If the controller fails, this piece ends the slewing of a large robot arm. It hangs from the turning frame and strikes a block on the fixed base, from either side.

Take the lower mouth of its socket as zero, up positive. The socket is a vertical Ø45 H7 bore, 88 mm long and open at both ends. A Ø11 cross hole enters it from the front at +27. The top of the block is at −73, and its sides run down to the base. Fixed ribs below reach up to −140 and must be cleared.

The arm brings 5.5 kJ. The force on block and frame must stay below 100 kN. The piece may be spoiled by one such blow, but must not break off. It is then changed with the frame lifted off the base. Yearly need: 1,500, plus spares.

A stiff pin would stop the arm in a few millimetres and far exceed 100 kN. So this one is sized to yield. Quenched and tempered 42CrMo4 is strong, yet tough enough to bend a long way.

The shank needs bar over Ø40, which yields at 650 MPa or more and has a tensile strength of 900 to 1,100 MPa. The steel hardens as it bends, so the tensile strength sets the force. At Ø38 the fully plastic moment would then be at least 38³/6 × 900 MPa = 8.2 kNm. Over the 73 mm down to the block's edge that is 113 kN, and with the strongest bar 138 kN. A Ø38 pin would thus exceed the 100 kN by 13 to 38%.

So the pin is Ø34 below the mouth, in bar ordered at 900 to 1,000 MPa tensile strength. Just above the mouth, a 6 mm radius and a 45° cone lead from it into the thicker shank, as a crack could start at a step or a sharp corner. With the strongest bar the moment is then about 34³/6 × 1,000 MPa = 6.6 kNm, or 90 kN. The 10 kN left are needed: bent this far, the steel carries somewhat more than its tensile strength, which is reckoned on the unstretched section. With the weakest bar it is 5.9 kNm, and absorbing 5.5 kJ takes 5.5/5.9 = 0.93 rad, or 53° of bend. The pin's end is then still 132 × cos 53° = 79 mm down, below the block's edge at 73. As the margin is thin, trial blows must show that the force stays below 100 kN and that the pin does not break.

The shank in the socket is thicker, Ø44.88, so the bend forms below the mouth and the shank can still be drawn out. A blind M10 thread at +27 takes a screw through the cross hole, away from the bend.

The pin ends at −132, clear of the ribs, with a 20 mm cone. All of it is round, so it is turned from bar; only the thread needs a second operation.

The model, in build123d:

```python
"""Stop pin, upright on the Z axis. The socket's lower mouth, the brief's zero, is at z = 345; the front is +X."""

import math
from functools import cache
from typing import NamedTuple
from build123d import *

CENTRE = (0, 0)
G_HALF, G_QUARTER = 20.955, 13.157  # ISO 228 G1/2 and G1/4
PITCH = {3: 0.5, 4: 0.7, 5: 0.8, 6: 1, 8: 1.25, 10: 1.5, 12: 1.75, 16: 2, 20: 2.5, 24: 3, G_HALF: 1.814, G_QUARTER: 1.337}
CLEARANCE = {3: 3.4, 4: 4.5, 5: 5.5, 6: 6.6, 8: 9, 10: 11, 12: 13.5, 16: 17.5, 20: 22, 24: 30}  # ISO 273, but wider for M24
HEAD = {3: (5.5, 2.5), 4: (7, 3), 5: (8.5, 4), 6: (10, 5), 8: (13, 6), 10: (16, 8), 12: (18, 10), 16: (24, 14), 24: (36, 19)}  # ISO 4762: head, key
CLINCH = {4: (5.4, 7.9, 2), 5: (6.4, 8.7, 2), 6: (8.7, 11, 4)}  # self-clinching nuts: shank, body, height
WASHER, SPOT_FACE = {12: (13, 21, 2), 16: (17, 27, 3), 24: (25, 44, 4)}, 2  # hardened washers; the depth of their seats in a cast face
LEAD_IN = 0.8
PILOT_PLAY = 0.06
DRILL_POINT = 118
KEY = (10, 8)
WAYS = {"X": Vector(1, 0, 0), "Y": Vector(0, 1, 0), "Z": Vector(0, 0, 1)}


def sign(way):
    return -1 if way[0] == "-" else 1


def spot(way, level, at=CENTRE):
    u, v = at[:2]
    return Vector({"X": (level, u, v), "Y": (u, level, v), "Z": (u, v, level)}[way[-1]])


def facing(way, level, at=CENTRE):
    """The plane at that level and place whose normal points that way."""
    return Plane(spot(way, level, at), WAYS["Y" if way[-1] == "X" else "X"], WAYS[way[-1]] * sign(way))


def across(axis, level):
    """The sketch plane whose coordinates are (u, v)."""
    return facing("-Y" if axis == "Y" else axis, level)


def polar(r, angle, centre=CENTRE):
    return centre[0] + r * math.cos(math.radians(angle)), centre[1] + r * math.sin(math.radians(angle))


def ring(r, count, first=0, centre=CENTRE):
    return [polar(r, first + 360 * k / count, centre) for k in range(count)]


def swung(corners, angle, centre=CENTRE):
    return [(*polar(v, angle + 90, polar(u, angle, centre)), *rest) for u, v, *rest in corners]


def oblong(u0, u1, v0, v1, r=0):
    return [(u0, v0, r), (u1, v0, r), (u1, v1, r), (u0, v1, r)]


def tangent(a, b):
    """The way that the straight from circle a to circle b faces; a circle is (u, v, r)."""
    return math.degrees(math.atan2(b[1] - a[1], b[0] - a[0]) - math.acos((a[2] - b[2]) / math.dist(a[:2], b[:2])))


class Holes(NamedTuple):
    """Like holes in the face at that level, which looks that way. A tapped blind hole is drilled three pitches past its thread."""
    way: str
    level: float
    spots: list
    d: float
    depth: float
    kind: str = "plain"  # plain, flat (bottomed), pointed (by the drill), reamed, tapped, blind (and tapped), or dowel (blind and reamed)

    @property
    def from_behind(self):
        return self._replace(way=("+" if sign(self.way) < 0 else "-") + self.way[-1], level=self.level - sign(self.way) * self.depth)


class Seat(NamedTuple):
    """A bored H7 seat with a lead-in, in the face at that level."""
    way: str
    level: float
    at: tuple
    d: float
    depth: float


class Slot(NamedTuple):
    """An H7 slot, d wide, in the face at that level; ends are the centres of its round ends."""
    way: str
    level: float
    ends: list
    d: float
    depth: float

    def outline(self, inset=0):
        return wrap([(*at, self.d / 2) for at in self.ends], inset)


class Screws(NamedTuple):
    """Like screws whose heads bear at that level and look that way; grip is what they clamp, their washer included."""
    way: str
    level: float
    spots: list
    d: int
    length: int
    grip: float
    washer: float = 0

    def on_washers(self, sunk=SPOT_FACE):
        """The same screws on hardened washers, whose seats are sunk so far into the face."""
        rise = WASHER[self.d][2] - sunk
        return self._replace(level=self.level + sign(self.way) * rise, grip=self.grip + rise, washer=WASHER[self.d][2])

    def through(self):
        return Holes(self.way, self.level - sign(self.way) * self.washer, self.spots, CLEARANCE[self.d], self.grip - self.washer)

    def spot_faces(self):
        return Holes(self.way, self.through().level + sign(self.way) * SPOT_FACE, self.spots, WASHER[self.d][1] + 3, SPOT_FACE, "flat")

    def washers(self, link):
        return [link * facing(*self.through()[:2], at).location * make_ring(*WASHER[self.d]) for at in self.spots]

    def tapped(self, wall=0):
        return Holes(self.way, self.level - sign(self.way) * self.grip, self.spots, self.d, wall or math.ceil(self.length - self.grip + 2 * PITCH[self.d]), "tapped" if wall else "blind")

    def clinched(self, sheet):
        return Holes(self.way, self.level - sign(self.way) * self.grip, self.spots, CLINCH[self.d][0], sheet).from_behind

    def on(self, link):
        return [link * facing(self.way, self.level, at).location * make_screw(self.d, self.length) for at in self.spots]

    def nuts(self, link, sheet):
        return [link * facing(*self.clinched(sheet)[:2], at).location * make_clinch_nut(self.d) for at in self.spots]


WELL_Z = 345
STOP_PIN_AT = (292, 0)
STOP_PIN_D = 34  # of the neck that bends, for bar of 900 to 1,000 MPa tensile strength
STOP_PIN_Z = (213, 437)
STOP_BOSS_Z = (WELL_Z, 433)
STOP_PIN_SEAT = Seat("-Z", STOP_BOSS_Z[0], STOP_PIN_AT, 45, STOP_BOSS_Z[1] - STOP_BOSS_Z[0])
STOP_PIN_SCREW = Screws("+X", STOP_PIN_AT[0] + 50, [(0, 372)], 10, 45, 50 - STOP_PIN_SEAT.d / 2)
PRESSURE_ANGLE = 25


def outline(corners):
    """A flat face through corners, each rounded by its radius."""
    points, edges, ends = [Vector(c[0], c[1]) for c in corners], [], []
    for k, corner in enumerate(corners):
        here, r = points[k], corner[2] if len(corner) > 2 else 0
        back, on = (points[k - 1] - here).normalized(), (points[(k + 1) % len(points)] - here).normalized()
        half = math.radians(back.get_angle(on)) / 2
        ends.append((here + back * (r / math.tan(half)), here + (back + on).normalized() * (r / math.sin(half) - r), here + on * (r / math.tan(half))) if r else (here,))
    for k, corner in enumerate(ends):
        edges += [Edge.make_three_point_arc(*corner)] if len(corner) > 1 else []
        following = ends[(k + 1) % len(ends)][0]
        edges += [Edge.make_line(corner[-1], following)] if (following - corner[-1]).length > 1e-6 else []
    return Face(Wire(edges))


def wrap(circles, inset=0):
    """The face inside a band laid anticlockwise round circles (u, v, r), drawn in by inset."""
    pairs = list(zip(circles, circles[1:] + circles[:1]))
    normals = [tangent(a, b) for a, b in pairs]
    edges = []
    for k, (a, b) in enumerate(pairs):
        sweep_angle = (normals[k] - normals[k - 1]) % 360
        edges.append(Edge.make_three_point_arc(*(polar(a[2] - inset, normals[k - 1] + sweep_angle * f, a) for f in (0, 0.5, 1))))
        edges.append(Edge.make_line(polar(a[2] - inset, normals[k], a), polar(b[2] - inset, normals[k], b)))
    return Face(Wire(edges))


def sketched(shape):
    return shape if isinstance(shape, Face) else outline(shape)


def slab(axis, start, end, *shapes, edge=0, mode=Mode.ADD):
    """Extrudes shapes between two levels, with the rims rounded by edge."""
    solids = [Solid.extrude(across(axis, start) * sketched(shape), WAYS[axis] * (end - start)) for shape in shapes]
    if edge:
        solids = [solid.fillet(edge, [e for e in solid.edges() if abs((e @ 0 - e @ 1).dot(WAYS[axis])) < 1e-6]) for solid in solids]
    add(solids, mode=mode)


def revolved(axis, profile, at=CENTRE):
    plane = facing(axis, 0, at)
    return Solid.revolve(Plane(plane.origin, plane.x_dir, -plane.y_dir) * outline(profile), 360, Axis(plane.origin, plane.z_dir))


def spun(axis, profile, *spots, mode=Mode.ADD):
    """Revolves a profile of (radius, level) about the axis through each place."""
    add([revolved(axis, profile, at) for at in spots or [CENTRE]], mode=mode)


def sleeve(bore, outside, start, end):
    return [(bore / 2, start), (outside / 2, start), (outside / 2, end), (bore / 2, end)]


def lead_of(step):
    """The lead-in of a step, across and along."""
    return (step[3] or (0, 0)) if len(step) > 3 else (LEAD_IN, LEAD_IN)


def stepped(steps, inside=False):
    """A turned contour from steps (diameter, from, to), with a lead-in on every edge that stands out; a fourth value is a lead-in of its own, or 0 for square edges."""
    points, way = [], 1 if inside else -1
    for k, (d, start, end, *_) in enumerate(steps):
        deep, long = lead_of(steps[k])
        first, last = (d and deep and (not 0 <= n < len(steps) or (steps[n][0] - d) * way > 2 * deep) for n in (k - 1, k + 1))
        points += [(d / 2 + way * deep, start), (d / 2, start + long)] if first else [(d / 2, start)]
        points += [(d / 2, end - long), (d / 2 + way * deep, end)] if last else [(d / 2, end)]
    return points


class Turned(NamedTuple):
    """A round piece along Z: the steps of its outside and of its bore."""
    outside: list
    bore: list = []

    @property
    def profile(self):
        return stepped(self.outside) + stepped(self.bore or [(0, self.outside[0][1], self.outside[-1][2])], inside=True)[::-1]


def tap_drill(d):
    return {G_HALF: 19, G_QUARTER: 11.8, 8: 6.8, 12: 10.2}.get(d, d - PITCH[d])


def drill(groups):
    tools = []
    for holes in groups:
        if isinstance(holes, Slot):
            slab(holes.way[-1], holes.level, holes.level - sign(holes.way) * holes.depth, holes.outline(), mode=Mode.SUBTRACT)
            continue
        r, depth = holes.d / 2, holes.depth
        profile = [(0, 0), (r, 0), (r, depth), (0, depth)]
        if holes.kind == "blind":
            core, floor = tap_drill(holes.d) / 2, depth + 3 * PITCH[holes.d]
            profile[3:] = [(core, depth), (core, floor - core / math.tan(math.radians(DRILL_POINT / 2))), (0, floor)]
        elif holes.kind in ("dowel", "pointed"):
            profile[3] = (0, depth + r / math.tan(math.radians(DRILL_POINT / 2)))
        tools += [revolved(holes.way[-1], [(r, holes.level - sign(holes.way) * down) for r, down in profile], at) for at in holes.spots]
    if tools:
        add(tools, mode=Mode.SUBTRACT)


def cut_teeth(gear):
    """Involute teeth; a pinion's flank is two arcs, a wheel's one."""
    angle = math.radians(PRESSURE_ANGLE)
    base, root, thickness = gear.pitch_r * math.cos(angle), gear.root_r, gear.module * (math.pi / 2 + 2 * gear.shift * math.tan(angle)) - gear.thinning
    involute = lambda r: math.tan(a := math.acos(min(base / r, 1))) - a
    half = lambda r: math.degrees(thickness / (2 * gear.pitch_r) + involute(gear.pitch_r) - involute(r))
    low, top, pitch = max(base, root), gear.tip_r + 0.1, 360 / gear.teeth
    arcs, edges = [(0, 0.12, 0.3), (0.3, 0.62, 1)] if low > root else [(0, 0.5, 1)], []
    for middle in (gear.phase + k * pitch for k in range(gear.teeth)):
        for side in (-1, 1):
            edges += [Edge.make_three_point_arc(*(polar(r, middle + side * half(r)) for r in (low + (top - low) * share for share in arc))) for arc in arcs]
            edges += [Edge.make_line(polar(root, middle + side * half(root)), polar(low, middle + side * half(low)))] if low > root else []
        edges.append(Edge.make_line(polar(top, middle - half(top)), polar(top, middle + half(top))))
        edges.append(Edge.make_line(polar(root, middle + half(root)), polar(root, middle + pitch - half(root))))
    slab("Z", gear.start, gear.end, Face(Wire.make_circle(top + 1), [Wire(edges)]), mode=Mode.SUBTRACT)


def turned(shape, holes=(), gear=None, keys=None):
    with BuildPart() as part:
        with BuildSketch(Plane.XZ):
            Polygon(*shape.profile, align=None)
        revolve(axis=Axis.Z)
        drill(holes)
        if gear:
            cut_teeth(gear)
        for angle in keys.angles if keys else ():
            if shape.bore:
                slab("Z", gear.start, gear.end, swung(oblong(0, keys.roof, -KEY[0] / 2, KEY[0] / 2), angle), mode=Mode.SUBTRACT)
            else:
                with BuildSketch(Plane.YZ.rotated((0, 0, angle)).offset(keys.floor)):
                    with Locations((0, keys.start + keys.length / 2)):
                        SlotCenterToCenter(keys.length, KEY[0], rotation=90)
                extrude(amount=KEY[1], mode=Mode.SUBTRACT)
    return part.part


NECK_R, SHANK_R, ROOT_RADIUS = STOP_PIN_D / 2, STOP_PIN_SEAT.d / 2 - PILOT_PLAY, 6
NECK_END = STOP_PIN_SEAT.level + 2.5  # where neck and cone would meet; the radius between them starts at the mouth
# corners (radius, level, rounding), from the lower end up
STOP_PIN = [(0, STOP_PIN_Z[0]), (NECK_R - 3, STOP_PIN_Z[0]), (NECK_R, STOP_PIN_Z[0] + 20), (NECK_R, NECK_END, ROOT_RADIUS), (SHANK_R, NECK_END + SHANK_R - NECK_R),
            (SHANK_R, STOP_PIN_Z[1] - 4), (SHANK_R - 3, STOP_PIN_Z[1]), (0, STOP_PIN_Z[1])]
STOP_PIN_HOLES = [STOP_PIN_SCREW._replace(level=STOP_PIN_SCREW.level - STOP_PIN_AT[0]).tapped()]


@cache
def make_screw(d, length):
    head, key = HEAD[d]
    with BuildPart() as part:
        spun("Z", [(0, -length), (d / 2, -length), (d / 2, 0), (head / 2, 0), (head / 2, 0.9 * d), (head / 2 - 0.1 * d, d), (0, d)])
        slab("Z", 0.45 * d, d, ring(key / math.sqrt(3), 6), mode=Mode.SUBTRACT)
    return part.part


@cache
def make_ring(inside, outside, width):
    """Washers, bushes, inserts, pins and caps."""
    with BuildPart() as part:
        spun("Z", sleeve(inside, outside, 0, width))
    return part.part


@cache
def make_clinch_nut(d):
    shank, body, height = CLINCH[d]
    return turned(Turned([(shank, -0.9, 0, 0), (body, 0, height, 0)], [(d, -0.9, height, 0)]))


with BuildPart() as part:
    spun("Z", STOP_PIN)
    drill(STOP_PIN_HOLES)

result = part.part
```
